Under the carriage of a track-mounted welding robot, two long ribs carry a heavy wire drum that overhangs the last pair of guide blocks. This part brings the ribs' load sideways to those blocks.

Measured from the carriage's centreline and from the underside of its 20 mm plate:
- The ribs hang at 140 either side, 12 thick and 200 deep. From 20 past the seat pads' middle on, toward the drum, they are only 80 deep, and taper to 24 at their tips. They may be notched from their top edge.
- The blocks' seat pads, welded under the plate, begin 247 either side. They are 90 long along the track and 25 thick, and a lip 8 wide along their inner edge hangs 5 lower. The blocks' middles lie 305 either side.
- The load is 5 kN, half from each rib.
- The plate is solid for 240 along the track here.
- A moving cable chain passes 36 below the plate.

Everything nearby is mild steel. One per carriage, 150 carriages a year.

This is a short beam that the blocks carry 610 apart, with a load 165 mm in from each of them. A piece of flat S235 bar, 90 × 25 and sawn to 494, does it with no other work. It fills the gap between the two seat pads and is welded to them, to the ribs and to the plate.

The bending moment is 2.5 kN × 165 mm = 413 N·m. Over a section modulus of 90 × 25² / 6 = 9,375 mm³ that gives 44 MPa, before counting the help of the plate above. At the pads' edges 2.5 kN × 58 mm = 145 N·m is left. The plate and a 5 mm fillet under the bar's end, 25 mm apart, take it with 5.8 kN each, which is 18 MPa in the weld.

I keep the bar as thick and as wide as the pads. Its sides then run on flush into theirs, the fillet under each end lies in the corner between the bar's underside and the side of the pad's lip, and 11 mm stay free above the cable chain.

CAD program (CadQuery, mm):

```python
"""Cross bar. X runs along the track, and y = 0 is the carriage's centreline. z = 0 is the bar's underside; the carriage plate lies on its top, at z = 25."""

import cadquery as cq

RAIL_Y = 305
RISER_T = 25
RISER_L = 90
RISER_Y = (-58, 52)
CROSS_BAR_L = 2 * (RAIL_Y + RISER_Y[0])

result = cq.Workplane("XY").box(RISER_L, CROSS_BAR_L, RISER_T, centered=(True, True, False))
```
